Carries one side of a robot's wrist and lets a flat strain wave gear work inside it. Positions run along the bend axis from the gear ring's outer face toward the wrist.

- Gear ring: 70 mm across, from 0 to 6, twelve M3 holes on a 62 mm circle.
- Fork prong: a 70 mm recess with its floor at 7.5, then a 56 mm hole to 13. Its M3 threads match the ring's.
- Turning inside: the gear's flexible cup, 51 mm across, to 13; its 32 mm flange sits on a 44 mm boss of the wrist that starts at 14.
- Wrist bearing 50 x 65 x 7, from 15 to 22; the wrist's groove ends at 22.3 there.
- Load on the bearing: 700 N radial at the forearm's peak roll torque, 210 N axial with preload.
- Greased inside. 300 a year.

The support has to pass between a 51 mm turning cup and a 56 mm hole, 2.5 mm a side. I turn it from C45, which stays stiff in a thin wall and can be ground for the bearing.

A 1.5 mm flange fills the space between gear ring and recess floor. The ring's twelve screws clamp it, so it needs no fixing of its own. The tube is 55.98 mm outside and 53 inside: a 1.5 mm wall with 1 mm of air round the cup.

At 15 mm it steps down to a 49.98 mm nose, and the 3 mm shoulder takes the bearing's thrust. The nose is bored 45 mm, which clears the wrist's boss by 0.5 mm and leaves a 2.5 mm wall. It ends at 21.7, short of the groove's floor. The steel is blackened against rust.

The part in CadQuery (millimetres):

```python
"""Bend trunnion."""

import cadquery as cq

LEAD_IN = 0.5
PLAY = 0.02  # off the diameter of a spigot, and off that of a seat that grips a bearing
CLEARANCE = {3: 3.4, 4: 4.5, 5: 5.5, 6: 6.6, 8: 9}

FLAT_FLANGE, FLAT_THICK, FLAT_CIRCLE, FLAT_COUNT, FLAT_SCREW = 70, 6, 62, 12, 3
FLAT_OUT_Z = 14
TRUNNION_THICK, TRUNNION_TUBE, TRUNNION_BORE, TRUNNION_NOSE_BORE = 1.5, 56, 53, 45
BEARING_BORE, BEARING_WIDE = 50, 7

C = LEAD_IN
TRUNNION_NOSE, TRUNNION_SHOULDER = (BEARING_BORE - PLAY) / 2, FLAT_OUT_Z + 1  # ground, g6
TRUNNION_BACK, TRUNNION_END = FLAT_THICK + TRUNNION_THICK, TRUNNION_SHOULDER + BEARING_WIDE - 0.3
TRUNNION_PROFILE = [
    (TRUNNION_BORE / 2 + C, FLAT_THICK),
    (FLAT_FLANGE / 2 - 0.2, FLAT_THICK),
    (FLAT_FLANGE / 2 - 0.2, TRUNNION_BACK),
    ((TRUNNION_TUBE - PLAY) / 2, TRUNNION_BACK),
    ((TRUNNION_TUBE - PLAY) / 2, TRUNNION_SHOULDER - C),
    (TRUNNION_TUBE / 2 - C, TRUNNION_SHOULDER),
    (TRUNNION_NOSE, TRUNNION_SHOULDER),
    (TRUNNION_NOSE, TRUNNION_END - C),
    (TRUNNION_NOSE - C, TRUNNION_END),
    (TRUNNION_NOSE_BORE / 2 + C, TRUNNION_END),
    (TRUNNION_NOSE_BORE / 2, TRUNNION_END - C),
    (TRUNNION_NOSE_BORE / 2, TRUNNION_SHOULDER - TRUNNION_THICK),
    (TRUNNION_BORE / 2, TRUNNION_SHOULDER - TRUNNION_THICK),
    (TRUNNION_BORE / 2, FLAT_THICK + C),
]

trunnion = cq.Workplane("XZ").polyline(TRUNNION_PROFILE).close().revolve(360, (0, 0, 0), (0, 1, 0))

flange_holes = (
    cq.Workplane("XY", origin=(0, 0, FLAT_THICK))
    .polarArray(FLAT_CIRCLE / 2, 180 / FLAT_COUNT, 360, FLAT_COUNT)
    .circle(CLEARANCE[FLAT_SCREW] / 2)
    .extrude(TRUNNION_THICK)
)

result = trunnion.cut(flange_holes)
```
